- What it does: closes the top of a lamp shade, holds the shade on its lamp tube and anchors the mains cord. It is in plain view. Heights are from its seat on the shade.
- Below: a flat steel crown, 26 mm across. An M10 x 1 tube stands 4.5 mm out of it.
- Inside: an insulating liner round the cord, 8.8 mm across from 5 to 14 mm, then 7.8 mm across up to 15 mm. It must not pull out upward.
- Side: an M6 x 0.75 nylon screw, 6 mm long, at 9.5 mm, square to the axis. Its tip stops 0.7 mm short of the axis and presses on the cord with about 75 N.
- Cord pull: 60 N upward.
- Tightened by hand at the bench; dry rooms; 20,000 a year.

Seen from every side, and threaded twice, this wants a metal that cuts cleanly and looks finished: C360 brass, turned from bar. It is a plain round nut, 13 mm across and 15 mm high, with a 1.5 mm radius on the top edge.

The M10 x 1 thread runs 5.5 mm up from the seat, 1 mm more than the tube stands out, so the grip tightens on the crown before the thread ends. Above it a 9 mm bore takes the liner with 0.1 mm a side. A lip 1 mm thick with an 8 mm hole stops the liner's shoulder; at 60 N the lip's shear is about 2 MPa.

The wall at the cross screw is only 2 mm. The screw's fine pitch puts nearly three turns in it, where 1 mm pitch would give two. The cross hole breaks through one side only, so the rest of the ring stays whole.

The part in CadQuery (millimetres):

```python
"""Cord grip."""

import cadquery as cq

TUBE_D = 10
GRIP_D = 13
GRIP_H = 15
GRIP_EDGE_R = 1.5
GRIP_BORE, GRIP_THREAD_L = 9, 5.5
LIP_D, LIP_H = 8, 1  # the lip takes the cord's pull from the liner
GRIP_SCREW_M = 6
GRIP_SCREW_Z = 9.5

grip = (
    cq.Workplane("XY")
    .circle(GRIP_D / 2)
    .extrude(GRIP_H)
    .faces(">Z")
    .edges()
    .fillet(GRIP_EDGE_R)
    .faces("<Z")
    .workplane()
    .hole(LIP_D)
    .faces("<Z")
    .workplane()
    .hole(GRIP_BORE, GRIP_H - LIP_H)
    .faces("<Z")
    .workplane()
    .hole(TUBE_D, GRIP_THREAD_L)
)

screw_hole = (
    cq.Workplane("XZ")
    .center(0, GRIP_SCREW_Z)
    .circle(GRIP_SCREW_M / 2)
    .extrude(GRIP_D)
)

result = grip.cut(screw_hole)
```
